Two inductive switches on a robot track's carriage must sense where the bed ends. Measured from the bed's end, they stand at 125 and 265 mm when the carriage meets its buffers. The first has to trip 220 mm before that and the second 80 mm before, and both must still be on at contact. Their faces are 18 mm across, pass 16 mm above the walkway, and sense reliably at 4 mm. Threaded M6 inserts in the walkway wait at 145 and 200 mm from the bed's end, on the switches' line. People walk here. Each end needs one target, 240 a year in all.

Both trip points fall at the same place: 125 + 220 and 265 + 80 are each 345 mm from the bed's end. One bar can serve both switches. It has to reach back past 116 mm, the edge of the first switch at contact, so I run it from 345 to 105 mm, a length of 240 mm.

Inductive switches want iron, so it is S235 flat bar, 20 mm wide to cover the 18 mm face. The 16 mm height less the 4 mm gap gives 12 mm of thickness. Sawing to length is all the shaping it needs, besides its holes and broken edges.

The two inserts lie toward the bed's end, so the holes are 25 and 80 mm from the bar's middle, on one side. They are countersunk to 13.5 mm: a raised head would use up most of the 4 mm gap and catch a shoe.

The bar itself can still trip someone: it is a step 12 mm high, and the switches need that height. Square edges would catch a shoe, so I put 1 mm chamfers along all four top edges. They leave 18 mm of flat under the switch's face, and shift the trip points by less than 1 mm. The bar is painted yellow, so that the step is seen.

The part in CadQuery (millimetres):

```python
"""Switch flag. The origin is the middle of its underside, 225 from the bed's end, which lies toward -y."""

import cadquery as cq

CLEAR = {4: 4.5, 6: 6.6, 8: 9, 10: 11, 12: 13.5, 16: 17.5, 20: 24}
LUG_PITCH_Y = 55
WALK_SCREW_END = 35
FLAG_W, FLAG_H, FLAG_L, FLAG_SINK_D, FLAG_EDGE = 20, 12, 240, 13.5, 1
FLAG_Y = 225
FLAG_SCREW_Y = WALK_SCREW_END + 2.5 * LUG_PITCH_Y


def spaced(count, pitch, middle=0):
    return [middle + (k - (count - 1) / 2) * pitch for k in range(count)]


FLAG_HOLE_YS = spaced(2, LUG_PITCH_Y, FLAG_SCREW_Y - FLAG_Y)

result = (
    cq.Workplane("XY")
    .box(FLAG_W, FLAG_L, FLAG_H, centered=(True, True, False))
    .faces(">Z")
    .edges()
    .chamfer(FLAG_EDGE)  # people walk here; the bar is also painted yellow
    .faces(">Z")
    .workplane()
    .pushPoints([(0, y) for y in FLAG_HOLE_YS])
    .cskHole(CLEAR[6], FLAG_SINK_D, 90)
)
```
